A potted 24 V power supply of 0.2 kg has to stand upright inside a care appliance, clear of the floor. Design what holds it; 2,000 a year are needed.

Datum: on the chassis floor, under the middle of the holder's front edge; y to the rear, z up.

1. Supply: 50.8 wide, 76.2 high, four M3 holes at 44.5 × 69.9, centred at z 98.5. Its mounting face lies at y 8, and its body reaches y 35.
2. Chassis: 1.5 mm steel with two 4.8 mm holes at x ±18, y 18. Once built in, they can be reached only from below.
3. In front, a tank well stands at y −3.
4. Room: 68 wide, 160 high, back to y 36; above z 140 only back to y 22, where a heated water tank hangs.
5. Dry, indoors; earthed metal is welcome.

Weight hardly matters here: 2 N at about 21 mm gives 41 N mm. Across a 60 × 1.52 mm section (23 mm³) that is under 2 MPa. What counts is holding four points upright in a narrow gap and being screwed from below.

A single L of galvanised steel does it. It is laser-cut and folded once, so it needs no tool of its own at this volume. The wall is 142 mm high and the foot 28 mm long.

The wall has four 4.2 mm holes for pressed-in M3 standoffs, which set the supply's face at y 8 and leave air behind it. The foot has two 5.4 mm holes for pressed-in M4 nuts, so screws from under the chassis need no second hand inside.

The nut holes lie 18 mm back, well clear of the bend. The foot runs under the supply, and nothing projects toward the tank well.

CAD program (CadQuery, mm):

```python
"""Supply bracket. The origin lies under the middle of its front edge."""

import cadquery as cq

FLOOR_Z = 15
SHEET, BEND_R = 1.52, 1.6
DECK_Z = FLOOR_Z + SHEET
BRACKET_X, BRACKET_Y, BRACKET_W, BRACKET_FOOT, BRACKET_H = -66, 156, 60, 28, 142
BRACKET_SCREWS = [(BRACKET_X + x, BRACKET_Y + 18) for x in (-18, 18)]
SUPPLY_Z = 115
SUPPLY_HOLES = (44.5, 69.9)


def grid(middle, pitch):
    """Four places round a middle."""
    return [(middle[0] + i * pitch[0] / 2, middle[1] + j * pitch[1] / 2) for j in (-1, 1) for i in (-1, 1)]


M3_CLINCH, M4_CLINCH = 4.2, 5.4

bend = BEND_R + SHEET
bracket = (
    cq.Workplane("YZ")
    .moveTo(0, BRACKET_H)
    .lineTo(0, bend)
    .tangentArcPoint((bend, 0), relative=False)
    .lineTo(BRACKET_FOOT, 0)
    .lineTo(BRACKET_FOOT, SHEET)
    .lineTo(bend, SHEET)
    .tangentArcPoint((SHEET, bend), relative=False)
    .lineTo(SHEET, BRACKET_H)
    .close()
    .extrude(BRACKET_W / 2, both=True)
)

supply_holes = (
    cq.Workplane("XZ")
    .pushPoints(grid((0, SUPPLY_Z - DECK_Z), SUPPLY_HOLES))
    .circle(M3_CLINCH / 2)
    .extrude(-SHEET)
)
screw_holes = (
    cq.Workplane("XY")
    .pushPoints([(x - BRACKET_X, y - BRACKET_Y) for x, y in BRACKET_SCREWS])
    .circle(M4_CLINCH / 2)
    .extrude(SHEET)
)

result = bracket.cut(supply_holes).cut(screw_holes)
```
